The base of a robot arm holds a small circuit board with the encoders' backup cell. It must come out from above for a new cell, without moving the arm away.

- Datum: centre of the window in the base's flat top, 46 × 78 mm.
- Four M3 threads in that top at (±25, ±43) mm.
- The board is 42 × 74 mm, with 3.2 mm holes at (±16.5, ±32.5). It hangs from this piece into the window, its parts downward, with at least 6 mm between the two.
- The arm swings past 6 mm above the base's top; everything here must stay under 5 mm.
- Keeps dust and dropped screws out. Indoor use, visible.
- 60 a year.

Cover and board carrier are one piece, so four screws release both. It is a flat plate of 1.5 mm DC01 steel, laser cut and powder coated. With low button heads of about 1.7 mm on top, the stack is 3.2 mm high and passes well under the arm.

The plate is 62 × 94 mm and overlaps the window by 8 mm on every side. That closes it against dust and leaves room for the four 3.4 mm screw holes over solid metal.

Four 4.2 mm holes take pressed-in standoffs, 8 mm long, which hold the board 6.5 mm below the plate. Hung on centre, the board clears the window by 2 mm all round, so it lifts straight out with the plate. The corners have a 3 mm radius.

The part in build123d (millimetres):

```python
"""Battery hatch."""

from typing import NamedTuple
from build123d import *

PITCH = {3: 0.5, 4: 0.7, 5: 0.8, 6: 1.0, 8: 1.25, 10: 1.5, 12: 1.75, 20: 2.5}
CLEAR = {3: 3.4, 4: 4.5, 5: 5.5, 6: 6.6, 8: 9.0}
COUNTERBORE = {3: 6.5, 4: 8.0, 5: 10.0, 6: 11.0, 8: 15.0}
REAM_STOCK, REAM_ROOM = 0.2, 1.8  # the drill is so much smaller than the reamer, and goes so much deeper
CENTRE = [(0, 0)]


class Holes(NamedTuple):
    """Like holes in one face, whose z points out of the metal. kind: drill, ream, ream blind, tap (blind) or tap through."""

    face: Plane
    at: list
    d: float
    depth: float
    kind: str = "drill"
    bore: tuple = (0, 0)  # counterbore: diameter, depth
    sink: float = 0  # diameter of a 90 degree countersink
    fine: float = 0  # pitch of a fine thread

    @property
    def pitch(self):
        return self.fine or PITCH[self.d]

    def seats(self, frame=Location(), lift=0):
        """Where the screws of these holes bear."""
        return [frame * self.face.location * Pos(x, y, lift - self.bore[1]) for x, y in self.at]

    def threads(self):
        ends = [[list(self.face.from_local_coords((x, y, z))) for z in (0, -self.depth)] for x, y in self.at]
        return [{"male": False, "d": self.d, "pitch": self.pitch, "from": a, "to": b} for a, b in ends]


def top(z):
    return Plane.XY.offset(z)


def clearance(face, at, m, depth, sunk=0):
    return Holes(face, at, CLEAR[m], depth, bore=(COUNTERBORE[m], sunk) if sunk else (0, 0))


def pairs(*points):
    """Each point and its mirror image across y = 0."""
    return [(x, side * y) for x, y in points for side in (1, -1)]


def corners(x, y):
    return pairs((x, y), (-x, y))


SHEET_T = 1.5
PLATE_R = 3
HATCH_SIZE = (62, 94)
HATCH_SCREWS = clearance(top(SHEET_T), corners(25, 43), 3, SHEET_T)
STANDOFF_HOLE = 4.2
BATTERY_BOARD_HOLES = corners(16.5, 32.5)


def rectangle(size, plane=Plane.XY, radius=0, at=CENTRE):
    with BuildSketch(plane) as drawn:
        with Locations(*at):
            RectangleRounded(*size, radius) if radius else Rectangle(*size)
    return drawn.sketch


def cutter(profile):
    return Solid.revolve(Face(Wire.make_polygon([(r, 0, z) for r, z in profile])), 360, Axis.Z)


def drill(*tables):
    """Cuts sets of holes. A blind thread has three pitches of core hole under it, a blind reamed hole a short one."""
    tools = []
    for holes in tables:
        r, (bore, sunk) = holes.d / 2, holes.bore
        mouth = [(bore / 2, 0), (bore / 2, -sunk), (r, -sunk)] if bore else [(holes.sink / 2, 0), (r, r - holes.sink / 2)] if holes.sink else [(r, 0)]
        foot = [(r, -holes.depth), (0, -holes.depth)]
        if holes.kind in ("tap", "ream blind"):
            less, beyond = (holes.pitch, 3 * holes.pitch) if holes.kind == "tap" else (REAM_STOCK, REAM_ROOM)
            core, floor = r - less / 2, -holes.depth - beyond
            foot[1:] = [(core, -holes.depth), (core, floor), (0, floor - 0.6 * core)]
        tool = cutter([(0, 0), *mouth, *foot])
        tools += [tool.moved(holes.face.location * Pos(x, y)) for x, y in holes.at]
    add(tools, mode=Mode.SUBTRACT)


def plate(size, t, radius, *holes):
    with BuildPart() as part:
        extrude(rectangle(size, radius=radius), t)
        drill(*holes)
    return part.part


HATCH_STANDOFFS = Holes(top(SHEET_T), BATTERY_BOARD_HOLES, STANDOFF_HOLE, SHEET_T)

result = plate(HATCH_SIZE, SHEET_T, PLATE_R, HATCH_SCREWS, HATCH_STANDOFFS)
```
